A resolver's stator has to be turned a few degrees to phase it, then held for good. It is 28 mm across and 4 thick, and lies in a turned seat, standing 0.2 mm above the seat's rim. The rim is 36.2 mm across and has three M2 threads on a 31.8 mm circle, at 90, 225 and 315 degrees. The stator's winding stands out of its face within a 23.8 mm circle. At 270 degrees its terminal block, 11.5 mm wide, also stands out, and turns with it by 5 degrees each way. A cap leaves a 36 mm circle for the holding part. There is vibration but hardly any torque. 3,000 a year.

The stator stands 0.2 mm proud, so a flat spring screwed to the rim presses on it without any formed tabs. I laser-cut an open ring from stainless spring strip, 0.91 mm thick; the small flat shape needs no tool of its own.

The bore is 25 mm, clear of the winding, and the ring bears on the stator's outer 1.5 mm everywhere but at its gap. The outside is 35.8 mm, inside the cap's limit, and leaves 0.9 mm of metal outside the three 2.2 mm screw holes.

A gap 15 mm wide lets the terminal block through with 1.75 mm on each side. Turning by 5 degrees moves the block by 1.35 mm at 15.5 mm radius, so phasing can be done with the ring in place and the screws slack.

CAD program (CadQuery, mm):

```python
"""Resolver clamp."""

import math
import cadquery as cq

M2_CLEAR = 2.2
SEAT_BORE = 25
SEAT_GAP_W = 15
RESOLVER_D = 28
CLAMP_D, CLAMP_PCD, CLAMP_T, CLAMP_SCREWS = 35.8, 31.8, 0.91, [90, 225, 315]


def polar(r, degrees):
    return (r * math.cos(math.radians(degrees)), r * math.sin(math.radians(degrees)))


clamp = (
    cq.Workplane("XY")
    .circle(CLAMP_D / 2)
    .circle(SEAT_BORE / 2)
    .pushPoints([polar(CLAMP_PCD / 2, a) for a in CLAMP_SCREWS])
    .circle(M2_CLEAR / 2)
    .extrude(CLAMP_T)
)
gap = (
    cq.Workplane("XY")
    .center(0, -RESOLVER_D / 2)
    .rect(SEAT_GAP_W, SEAT_GAP_W)
    .extrude(CLAMP_T)
)

result = clamp.cut(gap)
```
